Behind a sprayer's engine run five belts. This upright part carries the generator and closes the belt space towards the engine. Coordinates: mm right of centre, and above the deck.

- Five M10 posts from the rear end on its back: (-80, 363), (-48, 435), (205, 435), (215, 343), (386, 133).
- Generator, on the front: axis (92, 367), 30 mm shaft, four M10 on a 130 circle, 15 kg. For belt changes it moves 15 away from the engine's shaft and 22 towards it, along a line rising 40 degrees to the right. Its belts pull 560 N, 46 behind the front face.
- Engine shaft, 35 thick: (-152, 163), moves 15 left, 22 right. The engine's round housing, 210 across, ends 8 in front of the plate, and a boss on it, 150 across, 2 in front; its base, below, ends 23 in front.
- Pump nose, 56 thick: (205, 160), moves 15 each way. The pump's case, 130 round about the nose and 100 wide from there down to the deck, ends 4 in front of the plate.
- Belt guard, a sheet band round the plate's left and upper edges. Its inside runs through (-228, 0), (-228, 233), (-50, 463) and (348, 463). It is screwed to three cleats welded on the plate's back, at (-228, 190), (20, 463) and (300, 463).
- It goes in from above, after engine and pump and before the belt guard.
- The hood's right side: 350 at the deck, 420 from 156 to 228 up, 350 at 481. Its top is at 487.
- 300 a year.

Everything here lies in one plane, so a single flat plate can be both bracket and wall. It is laser-cut from 4 mm S355, with every slot in the same cut.

It spans 640 mm and stands 463 mm high, under the hood's top. The right edge follows the hood, 8 mm inside its widest part.

Since it comes down over shafts already in place, the openings for engine and pump run to the lower edge. At shaft and nose they are 77 and 90 mm wide: shaft or nose plus travel, with about 2 mm to spare each side.

From 128 mm above the deck downward, the pump's opening narrows to 60 mm. If it stayed 90 mm wide, the pump's case would bare a strip 45 + 15 - 50 = 10 mm wide at either end of the travel, and the pump's pulley runs 8 mm behind the plate. At 60 mm the case overlaps it by at least 50 - 30 - 15 = 5 mm. The corners above the step have a radius of 12 mm, since square ones would show 3 mm past the round part of the case. The 56 mm nose has 2 mm each side on its way through, so the plate goes in with the pump in mid travel.

The engine's opening is bare under the round housing, 77 mm wide and 58 mm high, and at the ends of the travel 75 mm high at one edge. Fingers could pass the 23 mm gap in front of it to the running belts. So a 2 mm steel cover, 117 mm wide and 110 mm high, closes it from the deck up; above the cover, the engine's housing and boss leave gaps of 8 mm at most. It is screwed on the plate's back once the plate is in, before the belts go on. Its four M6 x 12 bolts sit in threads beside the opening, 20 and 80 mm above the deck, which are cut as 5 mm holes and tapped. The bolts' ends stand out 12 - 2 - 4 = 6 mm in front, 2 mm short of the housing.

The cover is a piece of its own, and is asked of the belt guard's designer, with four 6.6 mm holes, 97 mm apart across and 60 mm apart in height, the lower two 20 mm above its lower edge. The engine must not run without it.

Moving the generator tensions its belts. Its four bolts sit in 11 mm slots with 15 + 22 = 37 mm of travel, parallel to the 40 degree line, and a 50 mm wide slot passes the shaft. The generator's own flange covers that slot.

Five 11 mm holes take the posts. Four of them stand round the generator, where the belts pull.

CAD program (FreeCAD, mm):

```python
"""Generator plate, drawn flat: x is mm right of centre, and y the height above the ground, with the deck at 427 (DECK_Z).
The front face lies at z = 0, the back at 4. It comes down over the shafts of engine and pump."""

import math
import FreeCAD as App
import Part
from FreeCAD import Vector

CLEAR = {3: 3.4, 4: 4.5, 6: 6.6, 8: 9, 10: 11, 12: 13.5, 16: 17.5}  # clearance holes, by thread
RAIL_TOP = 423
DECK_T = 4
DECK_Z = RAIL_TOP + DECK_T
LOW_CREASE = (420, 583)
MID_CREASE = (420, 655)
FOOT_Y = 348
FAN_Z = 530
TAKE_UP, SLACKEN = 15, 22  # in the slots of engine and generator: to tension the belts, and to take them off; the pump goes TAKE_UP each way
MOUNT_H = 30
CRANK_H = 133
SMALL_PD, DRIVE_PD, FAN_PD, PUMP_PD = 80, 100, 140, 280
GENERATOR_ANGLE = 40
GENERATOR_PCD = 130
PARTITION_T = 4
PARTITION_POSTS = [(-80, 790), (-48, 862), (205, 862), (215, 770), (386, 560)]
BELT_GUARD = [(-228, DECK_Z), (-228, 660), (-50, 890), (348, 890)]
PUMP_H = 160


def polar(radius, angle, centre=(0, 0)):
    return centre[0] + radius * math.cos(math.radians(angle)), centre[1] + radius * math.sin(math.radians(angle))


def centres(length, d1, d2):
    """The distance between two pulleys that a belt of this datum length fits."""
    free = length - math.pi * (d1 + d2) / 2
    return (free + math.sqrt(free**2 - 2 * (d2 - d1) ** 2)) / 4


FAN_BELT_L, PUMP_BELT_L, GENERATOR_BELT_L = 707, 1307, 950
CRANK_Z, PUMP_Z = DECK_Z + MOUNT_H + CRANK_H, DECK_Z + PUMP_H
CRANK = (-round(math.sqrt(centres(FAN_BELT_L, DRIVE_PD, FAN_PD) ** 2 - (CRANK_Z - FAN_Z) ** 2)), CRANK_Z)
PUMP = (CRANK[0] + round(math.sqrt(centres(PUMP_BELT_L, SMALL_PD, PUMP_PD) ** 2 - (CRANK_Z - PUMP_Z) ** 2)), PUMP_Z)
GENERATOR_REACH = round(centres(GENERATOR_BELT_L, DRIVE_PD, DRIVE_PD))
GENERATOR = polar(GENERATOR_REACH, GENERATOR_ANGLE, CRANK)


def outline(*corners):
    """The face within corners (u, v), or (u, v, radius)."""
    points = [Vector(c[0], c[1], 0) for c in corners]
    edges, start, last = [], None, None
    for i, corner in enumerate(corners):
        p = points[i]
        begin = end = p
        arc = None
        if len(corner) > 2:
            radius = corner[2]
            back = (points[i - 1] - p).normalize()
            ahead = (points[(i + 1) % len(points)] - p).normalize()
            half = back.getAngle(ahead) / 2
            begin = p + back * (radius / math.tan(half))
            end = p + ahead * (radius / math.tan(half))
            middle = p + (back + ahead).normalize() * (radius / math.sin(half) - radius)
            arc = Part.Arc(begin, middle, end).toShape()
        if last is None:
            start = begin
        else:
            edges.append(Part.LineSegment(last, begin).toShape())
        if arc:
            edges.append(arc)
        last = end
    edges.append(Part.LineSegment(last, start).toShape())
    return Part.Face(Part.Wire(edges))


def circle_of(count, diameter, first=0):
    return [polar(diameter / 2, first + k * 360 / count) for k in range(count)]


def hole(x, y, diameter):
    return Part.makeCylinder(diameter / 2, PARTITION_T, Vector(x, y, 0))


def slot(length, width, centre=(0, 0)):
    """A slot along x, with length between the centres of its ends."""
    (x, y), a, r = centre, length / 2, width / 2
    face = Part.Face(Part.Wire([
        Part.LineSegment(Vector(x - a, y - r, 0), Vector(x + a, y - r, 0)).toShape(),
        Part.Arc(Vector(x + a, y - r, 0), Vector(x + a + r, y, 0), Vector(x + a, y + r, 0)).toShape(),
        Part.LineSegment(Vector(x + a, y + r, 0), Vector(x - a, y + r, 0)).toShape(),
        Part.Arc(Vector(x - a, y + r, 0), Vector(x - a - r, y, 0), Vector(x - a, y - r, 0)).toShape(),
    ]))
    return face.extrude(Vector(0, 0, PARTITION_T))


GENERATOR_BOLTS = circle_of(4, GENERATOR_PCD, 45)

up_z = Vector(0, 0, PARTITION_T)
plate = outline(BELT_GUARD[0], *[(*c, 6) for c in BELT_GUARD[1:]], *[(y - 8, z, 6) for y, z in (MID_CREASE, LOW_CREASE)], (FOOT_Y - 4, DECK_Z)).extrude(up_z)

(y, z), low, high = CRANK, -TAKE_UP - 20, SLACKEN + 20
cuts = [outline((y + low, DECK_Z), (y + high, DECK_Z), (y + high, z + 32, 20), (y + low, z + 32, 20)).extrude(up_z)]
for across in (low - 10, high + 10):
    for up in (20, 80):
        cuts.append(hole(y + across, DECK_Z + up, 5))  # tapped M6, for the cover that shuts the engine's opening

(y, z), low, high = PUMP, -TAKE_UP - 30, TAKE_UP + 30  # under the nose it narrows, so that the pump's case covers it over the whole travel
cuts.append(outline((y - 30, DECK_Z), (y + 30, DECK_Z), (y + 30, z - 32), (y + high, z - 32, 12), (y + high, z + 32, 20),
                    (y + low, z + 32, 20), (y + low, z - 32, 12), (y - 30, z - 32)).extrude(up_z))

cuts += [hole(*post, CLEAR[10]) for post in PARTITION_POSTS]

# slots, to tension the belts
travel = App.Placement(Vector(*GENERATOR, 0), App.Rotation(Vector(0, 0, 1), GENERATOR_ANGLE)) * App.Placement(Vector((TAKE_UP - SLACKEN) / 2, 0, 0), App.Rotation())
slots = [slot(TAKE_UP + SLACKEN, 50)] + [slot(TAKE_UP + SLACKEN, CLEAR[10], bolt) for bolt in GENERATOR_BOLTS]
cuts += [s.transformed(travel.toMatrix()) for s in slots]

result = plate.cut(cuts).removeSplitter()
Part.show(result)
```
